300 covers a year are needed for the belt side of a robot's upper arm. The cover shuts in the drive to the elbow and is taken off to tension or change the belt. Measure from the elbow axis, X away from the shoulder, Z = 0 on the cover's seating face.

- Rim, as arcs joined by tangents: R60 at (0, 0); R500 about (−165, −417) along the top; R12 at (−207, 69.5); R15 at (−197, −21); a hollow of R160 about (−120, −198) below.
- M5 threads, 8.5 mm deep: (54, −3), (−4, −54), (−69, −36), (−133, −32), (−200, −24), (−211, 70), (−144, 75), (−80, 67), (−15, 55). The gasket is 0.8 mm thick when squeezed.
- Inside, a pulley of 30 mm radius at (0, 0) rises 10.2 mm. Another of 30.3 mm at (−158, 22) rises 10.7 mm and has a shaft end that rises 13.2 mm.
- Indoors, dust and splashes, bumps against fixtures.

The motor's shaft end decides the height. It rises 13.2 mm, while the pulleys and the belt stay lower, so the cover is stepped: 12.5 mm high round the edge and 18.5 mm over a panel that spans both pulleys. With 3.5 mm walls the panel has 15 mm inside and clears the shaft end by 1.8 mm. The 9 mm under the edge wouldn't clear either pulley.

Such a stepped, curved shell of 3.5 mm suits sand casting in A356, which is stiff enough for bumps and needs only a pattern at this volume. Its rim is faced flat for the gasket.

The nine screws stand in open pockets 14.5 mm wide, so an 8.5 mm head and its key go in easily. The pocket floors are 4 mm thick, and an M5×12 bites 7.2 mm. Outer edges are rounded by 8 mm, and by 11 mm on the panel, except at its flat end toward the shoulder. The top edge there is drawn sharp, where a hand can meet it, and must get a 2 mm radius on the pattern before the cover is cast.

The model, in build123d:

```python
"""Near elbow cover. X counts from the shoulder axis, so the brief's datum, the elbow axis, is at X = 400; Z = 0 is the seating face."""

import math
from functools import cache
from typing import NamedTuple
from build123d import *

UPPER_ARM = 400
DRAFT = 1
POCKET_DRAFT = 2
STOCK = 2
CLEAR = {3: 3.4, 4: 4.5, 5: 5.5}
DRILL_POINT = 140
COVER_WALL = 3.5
COVER_SEAT = 4
COVER_POCKET = 14.5
COVER_SCREW = 5
ELBOW_COVER = [(UPPER_ARM, 0, 60), (235, -417, 500), (193, 69.5, 12), (203, -21, 15), (280, -198, -160)]
ELBOW_PANEL = [(UPPER_ARM, 0, 46), (235, -417, 486), (150, 50, 13), (150, -6, 13), (280, -198, -174)]
ELBOW_PANEL_ROOM = [(UPPER_ARM, 0, 40), (235, -417, 480), (202, 53.5, 9), (206, -6, 9), (280, -198, -180)]
ELBOW_PANEL_END, ELBOW_LOW, ELBOW_HIGH = ((186, 30), 4), 12.5, 18.5
ELBOW_SCREWS = [(454, -3, -3), (396, -54, -95), (331, -36, -101), (267, -32, -90), (200, -24, -135), (189, 70, 135), (256, 75, 88), (320, 67, 80), (385, 55, 80)]
NEAR = Plane.XY
FAR = Plane((0, 0, 0), (1, 0, 0), (0, 0, -1))


def polar(radius, angle, centre=(0, 0)):
    return centre[0] + radius * math.cos(math.radians(angle)), centre[1] + radius * math.sin(math.radians(angle))


def flipped(points):
    """Points, or screws with their way out, as seen from the other side."""
    return [(x, -y, *(-angle for angle in rest)) for x, y, *rest in points]


def arcs(circles, inset=0):
    """The arcs of an outline as (centre, radius, first angle, last angle); tangents join each to the next."""
    normals = [math.degrees(math.atan2(b[1] - a[1], b[0] - a[0]) - math.acos(round((a[2] - b[2]) / math.dist(a[:2], b[:2]), 12))) for a, b in zip(circles, circles[1:] + circles[:1])]
    found = []
    for (x, y, r), first, last in zip(circles, normals[-1:] + normals, normals):
        sweep = (last - first) % 360 if r > 0 else -((first - last) % 360)
        radius = max(r - inset, 0.5) if r > 0 else r - inset
        shift = (r - inset - radius) / math.cos(math.radians(sweep / 2))
        found.append((polar(shift, first + sweep / 2, (x, y)), radius, first, first + sweep))
    return found


def outline(circles, inset=0, z=0):
    with BuildSketch(Plane.XY.offset(z)) as sketch:
        if len(circles) == 1:
            with Locations(circles[0][:2]):
                Circle(circles[0][2] - inset)
        else:
            spans = [[polar(r, angle, centre) for angle in (first, (first + last) / 2, last)] for centre, r, first, last in arcs(circles, inset)]
            with BuildLine():
                for span, following in zip(spans, spans[1:] + spans[:1]):
                    ThreePointArc(*span)
                    if math.dist(span[-1], following[0]) > 1e-6:
                        Line(span[-1], following[0])
            make_face()
    return sketch.sketch.face()


def drafted(circles, z0, z1, inset=0, draft=DRAFT, edge=0):
    """The outline at z0, narrowing toward z1, where its edge may be rounded."""
    with BuildPart() as part:
        loft([outline(circles, inset, z0), outline(circles, inset + abs(z1 - z0) * math.tan(math.radians(draft)), z1)], ruled=True)
        if edge:
            fillet(part.faces().sort_by(Axis.Z)[-1 if z1 > z0 else 0].edges(), edge)
    return part.part


def standing(circles, z0, z1, inset=0, edge=0):
    """A pad or a core print: the outline at z1, widening toward z0."""
    return drafted(circles, z0, z1, inset - abs(z1 - z0) * math.tan(math.radians(DRAFT)), edge=edge)


def chamfered(profile):
    """A profile of (r, z) corners; a third number chamfers that corner."""
    points = []
    for before, (r, z, *size), after in zip(profile[-1:] + profile, profile, profile[1:] + profile[:1]):
        for other in (before, after) if size else ():
            share = size[0] / math.dist((r, z), other[:2])
            points.append((r + (other[0] - r) * share, z + (other[1] - z) * share))
        points += [] if size else [(r, z)]
    return points


def turned(profile):
    with BuildPart() as part:
        with BuildSketch(Plane.XZ):
            Polygon(*chamfered(profile), align=None)
        revolve(axis=Axis.Z)
    return part.part


def point_of(d):
    return d / 2 / math.tan(math.radians(DRILL_POINT / 2))


class Facing(NamedTuple):
    """Takes off the stock above z inside a rectangle."""
    name: str
    z: float
    stock: float
    x: tuple
    y: tuple
    corner: float = 0

    def solids(self):
        with BuildPart() as part:
            with BuildSketch(Plane.XY.offset(self.z)) as sketch:
                with Locations((sum(self.x) / 2, sum(self.y) / 2)):
                    Rectangle(self.x[1] - self.x[0], self.y[1] - self.y[0])
                if self.corner:
                    fillet(sketch.vertices(), self.corner)
            extrude(amount=self.stock + 1)
        return [part.part]


class Drilled(NamedTuple):
    """A plain hole; counterbore is (diameter, depth), countersink a diameter."""
    name: str
    d: float
    top: float
    depth: float
    at: list
    counterbore: tuple = ()
    countersink: float = 0
    reamed: bool = False

    def solids(self):
        r, mouth = self.d / 2, [(self.d / 2, 0.1)]
        if self.counterbore:
            mouth = [(r, -self.counterbore[1]), (self.counterbore[0] / 2, -self.counterbore[1]), (self.counterbore[0] / 2, 0.1)]
        if self.countersink:
            mouth = [(r, r - self.countersink / 2), (self.countersink / 2 + 0.1, 0.1)]
        tool = turned([(0, -self.depth - point_of(self.d)), (r, -self.depth), *mouth, (0, 0.1)])
        return [Pos(x, y, self.top) * tool for x, y, *_ in self.at]


class Notch(NamedTuple):
    """A screw pocket or key way that is open toward the edge; at holds (x, y, way out)."""
    name: str
    width: float
    top: float
    bottom: float
    at: list
    run: float = 16

    def solids(self):
        with BuildPart() as part:
            with BuildSketch(Plane.XY.offset(self.bottom)), Locations((self.run / 2, 0)):
                SlotCenterToCenter(self.run, self.width)
            extrude(amount=self.top + 1 - self.bottom)
        return [Pos(x, y) * Rot(Z=way) * part.part for x, y, way in self.at]


def machine(work):
    """Cuts the features of each set-up, (name, plane, features), from the part being built."""
    for _, plane, features in work:
        for feature in features:
            add([plane.location * solid for solid in feature.solids()], mode=Mode.SUBTRACT)


def screw_bosses(screws, radius, z0, z1):
    """Bosses that run into the wall, for screws given as (x, y, way out)."""
    return [standing([(x, y, radius), (*polar(20, way, (x, y)), radius)], z0, z1) for x, y, way in screws]


def cast_link(skin, cores, work):
    with BuildPart() as link:
        add(skin)
        for core in cores:
            add(core, mode=Mode.SUBTRACT)
        machine(work)
    return link.part


def cover_room(circles, height, edge):
    return drafted(circles, -STOCK - 1, height - COVER_WALL, COVER_WALL, POCKET_DRAFT, edge)


def cover_bosses(screws, pocket, height):
    return screw_bosses(screws, pocket / 2 + 3, height, -STOCK - 2)


def cover_work(screws, size, pocket, seat, height, x, y):
    return [("rim", FAR, [Facing("rim", 0, STOCK, x, (-y[1], -y[0])), Drilled("screws", CLEAR[size], 0, seat + 1, flipped(screws))]),
            ("outside", NEAR, [Notch("screw pockets", pocket, height, seat, screws)])]


@cache
def elbow_cover_casting():
    (x, y), angle = ELBOW_PANEL_END
    with BuildPart() as skin:
        add(drafted(ELBOW_PANEL, 2, ELBOW_HIGH, edge=11))
        split(bisect_by=Plane(Pos(x, y) * Rot(Z=angle) * Rot(Y=6) * Plane.YZ.location))
        add(drafted(ELBOW_COVER, -STOCK, ELBOW_LOW, edge=8))
    with BuildPart() as core:
        add(cover_room(ELBOW_COVER, ELBOW_LOW, 4.5))
        add(drafted(ELBOW_PANEL_ROOM, ELBOW_LOW - 5, ELBOW_HIGH - COVER_WALL, 0, 20))
        add(cover_bosses(ELBOW_SCREWS, COVER_POCKET, ELBOW_HIGH), mode=Mode.SUBTRACT)
    return skin.part, [core.part]


ELBOW_COVER_WORK = cover_work(ELBOW_SCREWS, COVER_SCREW, COVER_POCKET, COVER_SEAT, ELBOW_HIGH, (178, 464), (-64, 87))

result = cast_link(*elbow_cover_casting(), ELBOW_COVER_WORK)
```
